An 11.5 kg battery lies on the steel bottom plate of a mobile robot, and a stop at each end keeps it from sliding lengthwise. The battery goes in and out past the rear stop, which is then removed. Datum: the battery's end face and the plate's top.

- A foam pad, 110 mm wide, 24 mm high and 6 mm thick, sits between stop and battery and must be squeezed by 2 mm.
- Behind the front stop an inverter begins 34.5 mm from the battery.
- At the rear, the battery's handle starts 42 mm above the plate, and fingers must get under it.
- The plate is 4.76 mm thick and can be tapped.
- Load: 290 N along the battery, when the robot hits a wall.
- One design for both ends; 600 a year.

A plain angle does this: an upright for the pad and a foot for the screws. It is laser-cut from 3.04 mm S235, bent once and zinc plated.

The upright's face stands 4 mm from the battery, which squeezes the 6 mm pad by 2. It is 32 mm high: enough for the 24 mm pad, and 10 mm below the handle. That is too little for fingers, but the rear stop is off whenever the battery goes in or out, and they then have the full 42 mm. The foot points away from the battery and is 28 mm long, so it ends 32 mm from the battery and clears the inverter.

The stop is 130 mm wide, 10 mm more than the pad on each side. With 290 N at the pad's middle, 19 mm up, the bend sees 290 × 19 / (130 × 3.04² / 6) = 28 MPa.

Two M5 screws, 108 mm apart, go through the foot from above. They sit 9 mm from its outer edge, about which the stop would tip, so each pulls with about 306 N. Two screws are also quick to undo at the rear.

The model, in CadQuery:

```python
"""Battery stop. x = 0 is the upright's face, 4 mm from the battery's end face, and x points away from the battery; z = 0 is the plate's top."""

import cadquery as cq


def both_sides(*points):
    """Each point on the left (+y), then on the right."""
    return [(x, side * y) for x, y in points for side in SIDES]


SIDES = (1, -1)
MEDIUM = 3.04
CLEAR = {3: 3.4, 4: 4.5, 5: 5.5, 6: 6.6, 8: 9}
ANGLE_W, ANGLE_H, ANGLE_FOOT, ANGLE_HOLES = 130, 32, 28, both_sides((19, 54))

# The section of a bent sheet. The inside radius is one thickness.
stop = (
    cq.Workplane("XZ")
    .moveTo(0, ANGLE_H)
    .lineTo(0, 2 * MEDIUM)
    .tangentArcPoint((2 * MEDIUM, 0), relative=False)
    .lineTo(ANGLE_FOOT, 0)
    .lineTo(ANGLE_FOOT, MEDIUM)
    .lineTo(2 * MEDIUM, MEDIUM)
    .tangentArcPoint((MEDIUM, 2 * MEDIUM), relative=False)
    .lineTo(MEDIUM, ANGLE_H)
    .close()
    .extrude(ANGLE_W / 2, both=True)
)
holes = cq.Workplane("XY").pushPoints(ANGLE_HOLES).circle(CLEAR[5] / 2).extrude(MEDIUM)

result = stop.cut(holes)
```
